- One of two upright sides of a waiter robot's tray rack; inner faces 488 mm apart.
- Datum: the rack's middle, fore and aft, and the floor.
- Robot's hand, inside: two M6 threads, 14 mm behind and 30 mm ahead of the middle, 994 and 1,006 mm high. A cable in a 12.5 mm sleeve crosses 40 mm behind, 988 mm high.
- Lower pan: floor 424 mm wide, resting at 758 mm.
- Two 10 mm square cross rails carry the upper pan, 72 mm either side of the middle, tops at 1,030 mm.
- Sloping ends: 10 mm tube hoops, 158 mm from the middle at the foot, leaning in to 87 mm at 977 mm, where they end.
- Outside, a button box 170 mm long, from 992 to 1,076 mm, fed by a 16 mm grommet at 1,031 mm. A sensor looks inward at 803 mm.
- Load: 85 N per side. Food, detergent and guests' hands.
- 300 a year; it should look decorative.

Hands, food and detergent point to stainless 304, and at 300 a year laser and press brake need no tooling. 2 mm sheet is stiff enough once its foot is bent inward: the 58 mm flange stiffens the lower edge and also puts some 20 mm under each side of the lower pan's floor, so no separate shelf is needed.

The ends are cut to lie against the hoops, leaving a line to weld along. The sheet is about 302 mm long at the foot and 170 mm at the top.

The 85 N acts between the two M6 holes, so the hand sees little twist. Those holes and the cable's are repeated in mirror image about the middle. Turned round, the same frame fits the other hand, and one part serves both sides.

Four windows lighten it, leaving a 44 mm post in the middle and legs at the ends. Fifteen small cut stars are the decoration, free with the laser.

Square cut edges could cut the hands that reach for food or lift a pan, so every cut edge has a 0.3 mm break, on both faces; it is done on the flat blank, before bending. The program draws it on all openings, on the foot's free edge and on the ends beside the box. The sloping ends and the top, which are welded, get it too but are drawn square. Along the hoops it widens the gap from under 0.05 mm to some 0.2 mm, which the weld's filler closes.

CAD program (CadQuery, mm):

```python
"""Side frame. The left frame, about the middle of its inner face; turned round it is the right one, so it has the hand's holes both ways."""

import math
import cadquery as cq

RACK_X = -348
RACK_T = 2
RACK_LOW, RACK_KNEE, RACK_TOP, RACK_FOOT, RACK_HEAD = 756, 985, 1076, 158, 85  # heights; half lengths at the hoops' axes
RACK_FLANGE, RACK_BEND = 58, 5
RACK_EDGE_BREAK = 0.3  # chamfer on the cut edges, where hands meet them
RACK_WINDOWS, RACK_LEG, RACK_POST, RACK_WINDOW_R = ((788, 882), (902, 974)), 39, 22, 8
STAR_R, STAR_LOW, STAR_PITCH, STARS, STAR_IN, POST_STARS = 6, 778, 36.5, 6, 17, (841, 883, 925)
HOOP_D = 10
HOOP_R = 18
HOOP_Z = 761
BOX_LOW = 992
TRAY_EYE_Z = 803
TRAY_WINDOW = (13, 24, 1.5)
GUARD_HOLE, GUARD_HOLE_Z = 16, 1031  # a guard sensor's lead enters the box here; its plug passes the grommet
TUBE_ELBOW_Z = 908
TUBE_RISE = 14.5
HAND_BOSS_D = 12
HAND_BOSS_X = (-334, -378)
HAND_LEAD_X = -308
HAND_HOLE = HAND_BOSS_D + 0.2
CLEAR = {3: 3.4, 4: 4.5, 5: 5.5, 6: 6.6}  # ISO 273 clearance holes
SIDES = (-1, 1)


def hand_z(x):
    """Height of the arm tube's axis in the forearm."""
    return TUBE_ELBOW_Z - x * math.tan(math.radians(TUBE_RISE))


def rack_edge(z):
    """Half the rack's length at that height, to the hoops' axes."""
    return RACK_FOOT + (RACK_HEAD - RACK_FOOT) * (z - RACK_LOW - RACK_T / 2) / (RACK_KNEE - RACK_LOW - RACK_T / 2)


slant, r = math.hypot(1, rack_edge(0) - rack_edge(1)), HOOP_D / 2
by_bend, by_leg = r * slant + 0.05, math.sqrt(r ** 2 - (r - RACK_T) ** 2) * slant + 0.05
heel, straight = RACK_LOW + RACK_BEND + RACK_T, HOOP_Z + HOOP_R
edge = [(rack_edge(heel) - by_bend, RACK_LOW), (rack_edge(heel) - by_bend, heel), (rack_edge(straight - r) - by_bend, straight - r), (rack_edge(straight) - by_leg, straight),
        (RACK_HEAD - by_leg, RACK_KNEE), (RACK_HEAD, BOX_LOW), (RACK_HEAD, RACK_TOP)]

outline = (
    cq.Workplane("XZ")
    .polyline(edge + [(-x, z) for x, z in edge[::-1]])
    .close()
    .extrude(2 * RACK_FLANGE, both=True)
)
frame = (
    cq.Workplane("YZ")
    .moveTo(-RACK_T, RACK_TOP)
    .lineTo(-RACK_T, heel)
    .tangentArcPoint((RACK_BEND, RACK_LOW), relative=False)
    .lineTo(RACK_FLANGE, RACK_LOW)
    .lineTo(RACK_FLANGE, RACK_LOW + RACK_T)
    .lineTo(RACK_BEND, RACK_LOW + RACK_T)
    .tangentArcPoint((0, heel), relative=False)
    .lineTo(0, RACK_TOP)
    .close()
    .extrude(RACK_FOOT, both=True)
    .intersect(outline)
)

# Openings, cut through the upright sheet from its inner side
inside, depth = (0, RACK_T, 0), 3 * RACK_T
for low, high in RACK_WINDOWS:
    window = (
        cq.Workplane("XZ", origin=inside)
        .polyline([(RACK_POST, low), (rack_edge(low) - RACK_LEG, low), (rack_edge(high) - RACK_LEG, high), (RACK_POST, high)])
        .close()
        .extrude(depth)
        .edges("|Y")
        .fillet(RACK_WINDOW_R)
    )
    frame = frame.cut(window).cut(window.mirror("YZ"))

hand_screws = (
    cq.Workplane("XZ", origin=inside)
    .pushPoints([(side * abs(x - RACK_X), hand_z(x)) for x in HAND_BOSS_X for side in SIDES])
    .circle(CLEAR[6] / 2)
    .extrude(depth)
)
hand_leads = (
    cq.Workplane("XZ", origin=inside)
    .pushPoints([(side * (HAND_LEAD_X - RACK_X), hand_z(HAND_LEAD_X)) for side in SIDES])
    .circle(HAND_HOLE / 2)
    .extrude(depth)
)
guard_hole = cq.Workplane("XZ", origin=inside).moveTo(0, GUARD_HOLE_Z).circle(GUARD_HOLE / 2).extrude(depth)

legs = [(side * (rack_edge(z) - STAR_IN), z) for z in (STAR_LOW + k * STAR_PITCH for k in range(STARS)) for side in SIDES]
star = [(-STAR_R / (1 + k % 2) * math.sin(math.radians(36 * k)), STAR_R / (1 + k % 2) * math.cos(math.radians(36 * k))) for k in range(10)]
stars = cq.Workplane("XZ", origin=inside)
for x, z in legs + [(0, z) for z in POST_STARS]:
    stars = stars.polyline([(x + dx, z + dz) for dx, dz in star]).close()
stars = stars.extrude(depth)

width, height, corner = TRAY_WINDOW
tray_eye = (
    cq.Workplane("XZ", origin=inside)
    .moveTo(0, TRAY_EYE_Z)
    .rect(width, height)
    .extrude(depth)
    .edges("|Y")
    .fillet(corner)
)
frame = frame.cut(hand_screws).cut(hand_leads).cut(guard_hole).cut(stars).cut(tray_eye)

# The sloping ends, the foot's ends and the top are broken too, but drawn square
rims = [e for face in frame.faces("|Y").vals() for wire in face.innerWires() for e in wire.Edges()]
foot = frame.faces(">Y").edges("|X").vals()
beside_box = [e for e in frame.edges("|Z").vals() if e.Center().z > BOX_LOW]
frame = frame.newObject([*rims, *foot, *beside_box]).chamfer(RACK_EDGE_BREAK)

result = frame
```
